This link is the bone between a robot finger's knuckle and its middle joint, 32 mm further on. Need: 2,000 a year, dry indoors.

Datum is the knuckle axis, x toward the finger's back, z toward the tip. At both joints a tongue, 6.3 mm over its bush flanges, turns on a 2.47 mm pin that must sit fast in this link. A servo's rod end, 3.8 mm wide, pushes a 2.02 mm dowel at x 5.99, z -4.51. Plastic covers bear on the flanks, 9.2 mm apart.

A coupler 2.6 mm wide crosses inside. Its pins lie at (-4.9, -2.6) and (2.7, 27.5) with the finger open, and at (-3.1, 4.6) and (4.5, 34.7) closed. A 3.9 mm spring joins the upper one to the dowel.

At stall the rod pushes with 150 N and the middle joint loads the link with 35 N toward the back and 80 N along it.

Two tongues and a coupler have to move inside this link, so it becomes a fork at both ends: 9.2 mm wide with a 6.4 mm gap, which leaves each tongue 0.1 mm of side play and two cheeks of 1.4 mm.

The cheeks need tying together, but the coupler sweeps diagonally between them. I leave two small webs on opposite sides of its path: one between it and the spring, from z 4 to 12, and one on the palm side, from z 20 to 26.

The shank is at least 5.6 mm deep. Just above the knuckle, 35 N at 29 mm bends it with 1.0 N m, at most 70 MPa over both cheeks. 7075-T6 has ample margin at little weight.

It is milled on its side, and a side cutter opens the gap. The joint holes are reamed to 2.44 mm, 0.03 mm under the pins, and the crank hole to 2 mm for its dowel.

The model, in CadQuery:

```python
"""First finger link."""

import math
import cadquery as cq


def polar(radius, degrees):
    angle = math.radians(degrees)
    return complex(radius * math.cos(angle), radius * math.sin(angle))


DOWEL = 2
LEAD_IN = 0.3
PIN_SEAT = 2.44
BOSS_R = 2.8
EYE_R = 2.1
GAP = 6.4
LINK_W = 9.2
FIRST_L = 32
CRANK = polar(7.5, -37)  # on the first link
WEB = -1.4 + 26j


def xy(point):
    return (point.real, point.imag)


def heading(point):
    return math.degrees(math.atan2(point.imag, point.real))


def lever(*eyes):
    """The outline of a belt laid anticlockwise round eyes (centre, radius); a negative radius is a hollow."""
    normals = [
        heading(b - a) - math.degrees(math.acos((r - s) / abs(b - a)))
        for (a, r), (b, s) in zip(eyes, eyes[1:] + eyes[:1])
    ]
    arcs = []
    for k, (centre, radius) in enumerate(eyes):
        wrap = (normals[k] - normals[k - 1]) % math.copysign(360, radius)
        arcs.append(tuple(centre + polar(radius, normals[k - 1] + wrap * f) for f in (0, 0.5, 1)))
    belt = cq.Workplane("XZ").moveTo(*xy(arcs[-1][2]))
    for start, middle, end in arcs:
        belt = belt.lineTo(*xy(start)).threePointArc(xy(middle), xy(end))
    return belt.close()


link = lever(
    (0j, BOSS_R), (CRANK, EYE_R), (10 + 4j, -6), (FIRST_L * 1j, BOSS_R)
).extrude(LINK_W / 2, both=True)

# two webs stay between the cheeks, one on each side of the coupler
gap = (
    cq.Workplane("XZ")
    .rect(30, 80)
    .polyline([(0.7, 4.2), (1.1, 3.9), (2.7, 6.5), (2.1, 11), (1.2, 12.4)])
    .close()
    .polyline([(-4, 21.7), (WEB.real, 19.7), xy(WEB), (-4, WEB.imag - 1.6)])
    .close()
    .extrude(GAP / 2, both=True)
)

# pin holes right through the link, with a lead-in on both faces
pins = (
    cq.Workplane("XZ")
    .pushPoints([(0, 0), (0, FIRST_L)])
    .circle(PIN_SEAT / 2)
    .extrude(LINK_W, both=True)
)
dowel = cq.Workplane("XZ").moveTo(*xy(CRANK)).circle(DOWEL / 2).extrude(LINK_W, both=True)

result = (
    link.cut(gap)
    .cut(pins)
    .cut(dowel)
    .faces("<Y or >Y")
    .edges("%CIRCLE")
    .filter(lambda e: e.IsClosed())
    .chamfer(LEAD_IN)
)
```
